- Upper half of a drone's body shell; keeps rain and salt spray off the electronics (IP54). 30 a year.
- Datum: craft centre on the seam plane, nose to -y, z up.
- Lower shell: meets it edge to edge at z = 0.
- Six arm sockets, 50 mm in diameter, one every 60° from +x, on the seam. They start 262 mm out; clamps follow from 276 mm.
- Four M4 posts at (±112, ±62), tops at z = 60.5.
- A dome's foam seal, 6.5 mm wide, lies at z = 62 on an oval 262 mm wide, reaching 190 mm ahead and 154 mm astern.
- An avionics panel, 88 mm wide from y = -130 to 111, lifts out under the dome.
- Parachute neck, 44 mm, at (0, 229); aerial stalk, 24 mm, at (102.5, 177.5); both in foam sleeves.
- Four 3 mm cords leave at 60, 120, 240 and 300°, z = 55.
- The frame's tail, 72 mm wide, reaches y = 262.

A large, light, curved cover in small numbers suits sheet formed over a plug. ASA stands up to sun and rain. The skin is 1.5 mm.

Forming needs walls that lean. The sides draw in toward the deck, and a slight crest of 0.5 mm at the seam gives draft where the wall would otherwise be upright.

Six half-round stubs reach out over the sockets and are trimmed at 273 mm. That covers 11 mm of each socket, for a seal, and stops short of the clamp.

The hatch is an oval 208 mm wide and 288 mm long. The avionics panel passes it, and at least 20 mm of deck remains inside the dome's seal. The four post holes fall on that strip, so their screws stay in the dry.

Holes of 48 and 28 mm leave 2 mm round the neck and the stalk for their foam. The cords get 6 mm holes for grommets, square to the skin.

The part in build123d (millimetres):

```python
"""Upper hull."""

import math
from bisect import bisect
from functools import cache
from itertools import accumulate
from build123d import *

def sin(angle):
    return math.sin(math.radians(angle))


def cos(angle):
    return math.cos(math.radians(angle))


def tan(angle):
    return math.tan(math.radians(angle))


def polar(r, angle):
    return r * cos(angle), r * sin(angle)


def both_sides(points):
    return [(side * x, *rest) for side in (1, -1) for x, *rest in points]


ARMS = (0, 60, 120, 180, 240, 300)  # anticlockwise from port
LEG_ARMS = (60, 120, 240, 300)
POSTS = both_sides([(112, 62), (112, -62)])
BELLY_Z = 418
SEAM_Z = 466
DECK_Z = 528
SKIN = 1.5
SEAM_CREST = 0.5  # gives the halves draft at their seam
FULLNESS = 2.5  # of the plan outlines: 2 is an ellipse
WAIST, DECK, BELLY = (168, 214, 184), (136, 198, 160), (142, 194, 172)  # half width, reach ahead, reach astern
HATCH = (104, 160, 128)
STUB_END, STUB_R, STUB_FLARE = 273, 27.4, 10
NOSE = (286, 24, 470, 12, 20)  # reach, half width, top, slope of the top, rake of the chin
TAIL = (284, 42, 497, 1, 12)
BLEND, EDGE_BLEND, DECK_BLEND = 44, 12, 7
CHUTE_Y = 229
CUP_NECK = 44
FOAM_GAP = 2
BRIDLE_HOLE = 6
BRIDLE_Z = 521
AERIAL_R = 205
AERIAL_ARM = 60
AERIAL_D = 24
CUT = Mode.SUBTRACT


def boss(d, start, end, at=((0, 0),), on=Plane.XY, mode=Mode.ADD):
    """Cylinders at points of a plane, between two heights over it."""
    with Locations(*[on.location * Pos(x, y, (start + end) / 2) for x, y in at]):
        Cylinder(d / 2, abs(end - start), mode=mode)


def bore(d, start, end, at=((0, 0),), on=Plane.XY):
    boss(d, start, end, at, on, CUT)


def merge(a, b, blend):
    """Distance to two bodies that are joined by a fillet."""
    return min(a, b) - max(blend - abs(a - b), 0) ** 3 / (6 * blend * blend)


def trim(a, b, blend):
    """Distance to what two bodies share, with the edge rounded."""
    return -merge(-a, -b, blend)


def oval(sizes, angle):
    """Radius of a plan outline."""
    half, ahead, astern = sizes
    return (abs(cos(angle) / half) ** FULLNESS + abs(sin(angle) / (astern if sin(angle) > 0 else ahead)) ** FULLNESS) ** (-1 / FULLNESS)


def beak(sizes, x, y, z):
    """Nose or tail: a wedge with a sloping top and a raked chin."""
    reach, half, top, slope, rake = sizes
    drop = math.hypot(z - SEAM_Z, 4) - 4
    side = (abs(x) - half - (reach - y) * tan(14) + drop * tan(9)) * cos(16)
    front = (y - reach + drop * tan(rake)) * cos(rake)
    return trim(trim(side, max(front, 120 - y), 2 * EDGE_BLEND), (z - top - (reach - y) * tan(slope)) * cos(slope), EDGE_BLEND)


def hull_form(r, angle, z):
    """How far a point lies outside the hull: a tumbled-home core, six flared stubs, nose and tail."""
    x, y, waist = r * cos(angle), r * sin(angle), oval(WAIST, angle)
    end, level, power = (DECK, DECK_Z, 2) if z > SEAM_Z else (BELLY, BELLY_Z, 2.5)
    core = (r - waist + (waist - oval(end, angle)) * ((z - SEAM_Z) / (level - SEAM_Z)) ** power) * cos(25)
    off = (angle + 30) % 60 - 30
    along, across = r * cos(off), r * sin(off)
    stub = math.hypot(across, z - SEAM_Z, max(along - STUB_END, 0)) - STUB_R - (STUB_END - along) * tan(STUB_FLARE)
    whole = merge(merge(core, stub, BLEND), beak(TAIL if y > 0 else NOSE, x, abs(y), z), BLEND / 2)
    whole -= SEAM_CREST * math.exp(-abs(z - SEAM_Z) / 8)
    return trim(trim(whole, z - DECK_Z, DECK_BLEND), BELLY_Z - z, EDGE_BLEND)


def skin_point(form, angle, r, z, rise, wall=0):
    """Where a ray from (r, z), rising in the upright plane at that angle, meets the skin; and the normal there."""
    near, far = 0, 320
    for _ in range(18):
        run = (near + far) / 2
        near, far = (run, far) if form(r + run * cos(rise), angle, z + run * sin(rise)) < 0 else (near, run)
    point = Vector(*polar(r + run * cos(rise), angle), z + run * sin(rise))
    value = lambda p: form(math.hypot(p.X, p.Y), math.degrees(math.atan2(p.Y, p.X)), p.Z)
    normal = Vector(*(value(point + d) - value(point - d) for d in ((0.5, 0, 0), (0, 0.5, 0), (0, 0, 0.5)))).normalized() if wall else Vector()
    return point - normal * wall, normal


def spread(curve, start, end, count, fine):
    """Values from start to end that part a curve into equal lengths."""
    points = [curve(start + (end - start) * k / fine) for k in range(fine + 1)]
    run = [0, *accumulate((b - a).length for a, b in zip(points, points[1:]))]
    spots = [(min(bisect(run, s := run[-1] * k / count), fine) - 1, s) for k in range(count + 1)]
    return [start + (end - start) * (i + (s - run[i]) / (run[i + 1] - run[i])) / fine for i, s in spots]


@cache
def ribs(form, rim_z, flat, way, count, rings):
    """The port ribs of a shell, each with the rises of its stations from the rim to the flat."""
    angles = spread(lambda a: skin_point(form, a, 0, rim_z, 0)[0], -90, 90, count, 12 * count)
    return [(a, spread(lambda e: skin_point(form, a, oval(flat, a), rim_z, e)[0], 0, 90 * way, rings, 3 * rings)) for a in angles]


@cache
def shell_body(form, rim_z, flat_z, flat, counts, wall=0):
    """A loft through rings from the rim, at z = 0, to the flat; with wall, the room inside."""
    way, rings = math.copysign(1, flat_z - rim_z), []
    rows = list(zip(*([skin_point(form, a, oval(flat, a), rim_z, e, wall)[0] for e in rises] for a, rises in ribs(form, rim_z, flat, way, *counts))))
    for k, row in enumerate(rows):
        port = [(p.X, p.Y, {0: rim_z, len(rows) - 1: flat_z - way * wall}.get(k, p.Z) - rim_z) for p in row]
        ring = port + [(-x, y, z) for x, y, z in port[-2:0:-1]]
        rings.append(Wire([Edge.make_spline(ring, periodic=True, parameters=list(range(len(ring) + 1)))]))
    return Solid.make_loft(rings)


UPPER_SHELL = (hull_form, SEAM_Z, DECK_Z, (125, 184, 149), (90, 40))


def on_skin(form, angle, z, r=0, rise=0):
    """A place on the skin, with z along its normal."""
    point, normal = skin_point(form, angle, r, z, rise, SKIN)
    return Plane(point + normal * SKIN, x_dir=Vector(0, 0, 1).cross(normal), z_dir=normal).location


BRIDLE_PORTS = [on_skin(hull_form, a, BRIDLE_Z) for a in LEG_ARMS]


def oval_sketch(sizes, grow=0):
    with BuildSketch() as sketch:
        with BuildLine():
            Spline(*[polar(oval(sizes, a) + grow, a) for a in range(0, 360, 10)], periodic=True)
        make_face()
    return sketch.sketch


def hull_half(shell):
    """The formed skin with its six stubs trimmed open."""
    add(shell_body(*shell))
    add(shell_body(*shell, SKIN), mode=CUT)
    with PolarLocations(STUB_END + 25, len(ARMS)):
        Box(50, 80, 100, mode=CUT)


UPPER_HULL_HOLES = [(CUP_NECK + 2 * FOAM_GAP, [(0, CHUTE_Y)]), (AERIAL_D + 2 * FOAM_GAP, [polar(AERIAL_R, AERIAL_ARM)]), (5, POSTS)]


@cache
def make_upper_hull():
    with BuildPart() as hull:
        hull_half(UPPER_SHELL)
        extrude(Plane.XY.offset(DECK_Z - SEAM_Z) * oval_sketch(HATCH), 5, both=True, mode=CUT)
        for d, at in UPPER_HULL_HOLES:
            bore(d, 15, 70, at)
        for port in BRIDLE_PORTS:
            bore(BRIDLE_HOLE, -5, 5, on=Plane(Pos(0, 0, -SEAM_Z) * port))
    return hull.part


result = make_upper_hull()
```
